A motor stands on top of a vertical ball screw and must be held in line with it. Design the plate between them.

Take the screw's axis as centre; it runs 32 mm in front of a back plate. Two upright bars, 20 mm wide and 36 mm deep, stand against the back plate 60 mm left and right and end at one height. Each has two M5 threads in its top, 8 and 28 mm from the back plate. A coupling 25 mm across ends 2 mm below the bars' tops. It takes the motor's shaft up to 14 mm deep and wants at least 10.

The motor has a 60 mm square flange, a 36 mm pilot, four 4.5 mm holes on a 50 mm square and a shaft 24 mm long. It weighs 1.6 kg and turns with up to 2 N m. A slide passes 64 mm in front of the back plate. We need 60 a year.

Thickness comes from the shaft. It is 24 mm long, so a 10 mm plate leaves 14 mm below it, and 12 mm of that enters the coupling. A plate over 12 mm thick would leave less than the 10 mm asked for.

The outline is 140 x 62 mm. It covers both bars and keeps 1 mm from the back plate and from the slide.

A 36 mm bore with a small lead-in takes the motor's pilot and centres it in the plate. The plate itself has 0.25 mm of play each way on its M5 screws, so these stay loose until the coupling is tightened on both shafts and has drawn the motor into line. The motor is screwed down from above into four M4 threads, since the coupling's side is hard to reach. Four 5.5 mm holes take the screws into the bars, clear of the motor's flange.

At 2 N m, each M4 screw, 35 mm from the axis, carries about 14 N sideways. Aluminium 6061 serves, milled in one clamping so that bore and holes agree. It is powder coated, with the fits masked.

The model, in FreeCAD:

```python
"""Lift motor plate."""

import FreeCAD as App
import Part
from FreeCAD import Vector

DOWN = Vector(0, 0, -1)
CLEAR = {3: 3.4, 4: 4.5, 5: 5.5, 6: 6.6, 8: 9, 10: 11}


def both(v):
    return -v, v


def grid(xs, ys):
    return [(x, y) for x in xs for y in ys]


def square(side):
    return grid(both(side / 2), both(side / 2))


MOTORS = {86: (104, 69.6, 6.6, 73, 14, 37, 10), 60: (105, 50, 4.5, 36, 8, 24, 7), 57: (122, 47.14, 4.5, 38.1, 8, 24, 5)}  # length, bolt square, hole, pilot, shaft, its length, flange
RISER_X = 60
RISER_W = 20
END_T = 10
SCREW_OFF = 32  # ball screw's axis off the back plate
RISER_END_ZS = (8, 28)
END_SCREWS_Z = grid(both(RISER_X), [SCREW_OFF - z for z in RISER_END_ZS])


def on(points, z):
    return [Vector(x, y, z) for x, y in points]


def holes(shape, d, mouths, depth):
    return shape.cut([Part.makeCylinder(d / 2, depth, p, DOWN) for p in mouths])


def seat(shape, d, mouth, depth):
    """A bore that fits, with its lead-in."""
    shape = holes(shape, d, [mouth], depth)
    return shape.cut(Part.makeCone(d / 2 + 0.5, d / 2, 0.5, mouth, DOWN))


def plate(x, y, t, radius):
    block = Part.makeBox(2 * x, 2 * y, t, Vector(-x, -y, 0))
    corners = [e for e in block.Edges if e.BoundBox.ZLength > t / 2]
    return block.makeFillet(radius, corners)


def end_plate():
    shape = plate(RISER_X + RISER_W / 2, SCREW_OFF - 1, END_T, 3)
    return holes(shape, CLEAR[5], on(END_SCREWS_Z, END_T), END_T)


p = end_plate()
p = seat(p, MOTORS[60][3], Vector(0, 0, END_T), END_T)
p = holes(p, 4, on(square(MOTORS[60][1]), END_T), END_T)

result = p
Part.show(result)
```
